A fold-down bed rail needs a base that lies between mattress and wooden slats and carries two hinge sockets. The sockets' axes are horizontal, 860 mm apart, and point under the bed; measured from the hinge axis, each has its floor at 11.5 mm, its mouth at 58 mm and a 4.3 mm cross hole for a rivet at 30 mm, and guides what enters it on a 16.4 mm circle. The slats begin about 60 mm behind the hinge axis and take 4 mm wood screws, and the base may reach 400 mm. A child's push of 180 N acts outward 373 mm above the sockets' axes, at worst over one socket. The room is dry, and 60,000 are needed a year.

The push bends the leg where it leaves the socket: 180 × 373 = 67 N·m at worst. In 16 × 1.2 mm S355 tube, with a section modulus of 192 mm³, that is 349 MPa, just under yield; a 1.0 mm wall would give 403 MPa.

The tube is one piece with four 45-degree bends of 50 mm radius, all in one plane. The slanted corners save about 160 mm of tube against square ones. It reaches 333 mm from the hinge axis.

Each end stops 1 mm short of the socket's floor, so the rivet sets the depth. The rivet's hole runs sideways, on the neutral axis of this bending. Each slant has two vertical 4.5 mm holes, 39 mm apart along the bed, so that one can meet a slat where the other misses. The rear hole keeps 33 mm, two diameters, from the next bend. Powder coating protects the steel.

CAD program (FreeCAD, mm):

```python
"""Base tube."""

from math import cos, radians, sin, tan

import FreeCAD as App
import Part
from FreeCAD import Vector

HINGE_X = 430
TUBE_D = 16
TUBE_WALL = 1.2
BEND_R = 50
BASE_LEG = 160
BASE_REACH = 325
BASE_SLANT = 45
FIXING_D, FIXING_RUNS = 4.5, (125, 180)  # along each slant, where it is bent least; a 4 mm wood screw goes through one into a slat
SOCKET_FLOOR = 11.5
BASE_END = SOCKET_FLOOR + 1  # the rivet sets the tube's depth
SOCKET_RIVET_Y = 30  # across the tube, on its neutral axis
RIVET_HOLE = 4.3
SLANT_X = HINGE_X - (BASE_REACH - BASE_LEG) * tan(radians(BASE_SLANT))
BASE_PATH = [(-HINGE_X, BASE_END, 0), (-HINGE_X, BASE_LEG, 0), (-SLANT_X, BASE_REACH, 0),
             (SLANT_X, BASE_REACH, 0), (HINGE_X, BASE_LEG, 0), (HINGE_X, BASE_END, 0)]


def bent_wire(points, radius):
    edges = []
    start = points[0]
    for before, corner, after in zip(points, points[1:], points[2:]):
        to_before = (before - corner).normalize()
        to_after = (after - corner).normalize()
        inward = (to_before + to_after).normalize()
        half = to_before.getAngle(to_after) / 2
        bend_start = corner + to_before * (radius / tan(half))
        bend_middle = corner + inward * (radius / sin(half) - radius)
        bend_end = corner + to_after * (radius / tan(half))
        edges.append(Part.LineSegment(start, bend_start).toShape())
        edges.append(Part.Arc(bend_start, bend_middle, bend_end).toShape())
        start = bend_end
    edges.append(Part.LineSegment(start, points[-1]).toShape())
    return Part.Wire(edges)


def bent_tube(path):
    points = [Vector(*p) for p in path]
    centre_line = bent_wire(points, BEND_R)

    def bent_rod(radius):
        profile = Part.Wire([Part.makeCircle(radius, points[0], Vector(0, 1, 0))])
        return centre_line.makePipeShell([profile], True, False)

    return bent_rod(TUBE_D / 2).cut(bent_rod(TUBE_D / 2 - TUBE_WALL))


rivet_holes = Part.makeCylinder(
    RIVET_HOLE / 2,
    2 * (HINGE_X + TUBE_D),
    Vector(-(HINGE_X + TUBE_D), SOCKET_RIVET_Y, 0),
    Vector(1, 0, 0),
)

slant = radians(BASE_SLANT)
fixing_holes = [
    Part.makeCylinder(
        FIXING_D / 2,
        2 * TUBE_D,
        Vector(way * (HINGE_X - run * sin(slant)), BASE_LEG + run * cos(slant), -TUBE_D),
    )
    for run in FIXING_RUNS for way in (-1, 1)
]

result = bent_tube(BASE_PATH).cut([rivet_holes] + fixing_holes)
Part.show(result)
```
